Inside a pipette a small sprung cylinder must come to rest at a fixed height. A spacer above it carries its spring's push to a stop higher up.
- The cylinder's upper face is 0; it is about 4 across, with a funnel of 2.3 in its middle. The stop is at 45.9 mm.
- Push: 4 N, at rest and all through steam at 121 °C.
- The surrounding bore is 4.09 mm across at 3.5 mm below 0 and widens evenly to 5.0 at the stop.
- A 2 mm rod slides through the middle and must not rub.
- The spacer rides down 3.5 mm with the cylinder and back.
- 40,000 a year, at low cost.

The spacer is moulded and widens upward with the bore. Cutting it from extruded tube would save a mould with a thin core 46 mm long, but it would also give up the draft, which this job does need.

It is 3.8 mm outside and 2.6 mm inside at the foot, 4.7 mm and 3.5 mm at the stop, with a 0.6 mm wall all the way. Over its whole travel that gives 0.12 to 0.18 mm a side in the bore, and 0.3 mm or more round the rod. Its 2.6 mm bore at the foot is larger than the funnel, so it stands on the flat rim and leaves the funnel open.

The foot is 6.0 mm², and 4 N presses on it with 0.7 MPa. PVDF carries that in steam and slides in the bore without grease. The ends are moulded square, 45.9 mm apart. Two notches in the upper end, 1 mm wide and 0.5 mm deep, keep the gates' marks off the stop. The gates face each other, so that the melt doesn't push the thin core to one side.

A straight tube, 3.8 mm outside with a 0.7 mm wall, wouldn't keep off the rod. At the stop the bore leaves it 0.6 mm a side, so its top can stray three times as far as the 0.2 mm round the rod allows. The widening spacer can stray by 0.18 mm at most, which the 0.3 mm round the rod takes up with 0.12 mm to spare.

CAD program (FreeCAD, mm):

```python
"""Spacer tube."""

import FreeCAD as App
import Part
from FreeCAD import Vector

HEAD_H = 36.5
HEAD_LENGTH = 4.8
GUIDE_LENGTH = 9.2
SPACER_D, SPACER_TOP_D, SPACER_WALL = 3.8, 4.7, 0.6  # widens with the bore, which keeps it off the rod
GATE_W, GATE_POCKET = 1, 0.5  # sinks the gates' marks below the upper end
CUP_FLOOR_H = 96.4
GUIDE_H = HEAD_H + HEAD_LENGTH
SPACER_H = GUIDE_H + GUIDE_LENGTH
outside = SPACER_D
inside = SPACER_D - 2 * SPACER_WALL
length = CUP_FLOOR_H - SPACER_H

piece = Part.makeCone(outside / 2, SPACER_TOP_D / 2, length)
hole = Part.makeCone(inside / 2, SPACER_TOP_D / 2 - SPACER_WALL, length)
notches = Part.makeBox(GATE_W, 2 * SPACER_TOP_D, 2 * GATE_POCKET, Vector(-GATE_W / 2, -SPACER_TOP_D, length - GATE_POCKET))

result = piece.cut(hole).cut(notches)
Part.show(result)
```
